- Corner piece of the light frame between a satellite's boom and its first solar panel. It holds one panel hinge.
- Datum: upper end, on the piece's long axis; depths run down from there.
- Hinge fitting: 64 × 19 mm, bonded in from the top to a depth of 40 mm.
- A level cross-tube, 40 × 22 mm, is welded to the inner side, centred at 75.
- A slanting tube, 40 × 22 mm, is welded to the same side, centred at 134, at 46° to the long axis.
- On some, a cable guide of 25 × 19 mm is bonded into the lower end, 30 mm deep.
- Folded for launch, the next panel's face lies 34 mm from the piece's middle plane.
- Loads: about 120 N at launch, 50 N from a cable.
- Air must escape on the way up.
- Eight a year.

This is a straight length of box tube, 67 × 22 mm with 1.4 mm walls, in 6063-T6, which welds well. That is not a usual trade size, so the tube is extruded to order. From there the saw is the only machine it needs.

The inside, 64.2 × 19.2 mm with square corners, leaves a 0.1 mm glue line round the hinge fitting. An extruded tube can be out by about 0.4 mm across its width, which is more than the 0.2 mm of play. So the fitting, and the thickness of the cable guide, are milled to 0.2 mm under the bore as measured. At 22 mm deep it lies flush with the tubes that join it, and leaves 23 mm to the next panel.

Length comes from what must fit one below the other. The fitting ends at 40 mm. The cross-tube covers 55 to 95, so its weld stays 15 mm from the glue. Cut at 46°, the slanting tube covers 55.6 mm, from about 106 to 162. Cut off at 220 mm, the piece leaves 58 mm below that, and the cable guide takes the last 30.

The lower end stays open, and the guide fills only part of it, so no vent hole is drilled. The loads are far too small to set the wall.

The model, in FreeCAD:

```python
"""Yoke socket, the corner piece of the frame. z points up from its lower end; the brief's datum, the upper end, lies at z = 220."""

import FreeCAD as App
import Part
from FreeCAD import Vector

BOOM_TUBE = {"w": 67, "h": 22, "wall": 1.4, "r": 1.4}
length = 220

w, h, wall, corner = (BOOM_TUBE[word] for word in ("w", "h", "wall", "r"))

piece = Part.makeBox(w, h, length, Vector(-w / 2, -h / 2, 0))
upright = [e for e in piece.Edges if e.BoundBox.ZLength > length / 2]
piece = piece.makeFillet(corner, upright)

bore = Part.makeBox(w - 2 * wall, h - 2 * wall, length + 2, Vector(wall - w / 2, wall - h / 2, -1))

result = piece.cut(bore)
Part.show(result)
```
